On a sprayer's cabinet, each removable front panel of 2 mm aluminium is tucked behind a central bar and screwed to a post at its outer edge. Between the main screws a long stretch of that edge is loose. This part holds it at two heights, 95 mm apart. The post is a 40 mm slotted profile with an M6 nut in its slot; the panel reaches 22 mm outward from the slot's centre and 235 mm inward. A 30 m/s gust sucks at the panel with 540 Pa, about 20 N at each of these points. Two panels take 80 pieces a year.

A lone screw head would hold the thin panel only at its rim. This small strap lies on the panel's face and spreads the hold 70 mm inward, 50 mm past the post's inner edge.

I cut it from 3 mm 5052 aluminium, 84 x 28 mm, with 4 mm corners so that it does not catch a sleeve. It ends 14 mm outward of the screw, inside the panel's edge.

If the whole 20 N pulled at its tip, the moment at the screw would be 1.4 N·m. Beside the 6.6 mm hole 21.4 mm of width remains, which gives about 44 MPa.

One hole and one M6 screw are enough. The strap is small enough to be cut from the waste of larger panels.

CAD program (build123d, mm):

```python
"""Front catch."""

from build123d import *

CLEAR = {3: 3.4, 4: 4.5, 5: 5.5, 6: 6.6, 8: 9, 10: 11, 12: 13.5}
BAND_T = 3


def outline(corners, r=0, mode=Mode.ADD):
    """A polygon; a third number rounds that corner, and r rounds the others."""
    face = Face(Wire.make_polygon([c[:2] for c in corners]))
    for corner in corners:
        if radius := corner[2] if len(corner) > 2 else r:
            face = face.fillet_2d(radius, [face.vertices().sort_by_distance((*corner[:2], 0))[0]])
    add(face, mode=mode)


def panel(x0, x1, y0, y1, r=2, mode=Mode.ADD):
    outline([(x0, y0), (x1, y0), (x1, y1), (x0, y1)], r, mode)


def holes(d, centres):
    with Locations(*centres):
        Circle(d / 2, mode=Mode.SUBTRACT)


with BuildPart() as catch:
    with BuildSketch():
        panel(-70, 14, -14, 14, 4)
        holes(CLEAR[6], [(0, 0)])
    extrude(amount=BAND_T)

result = catch.part
```
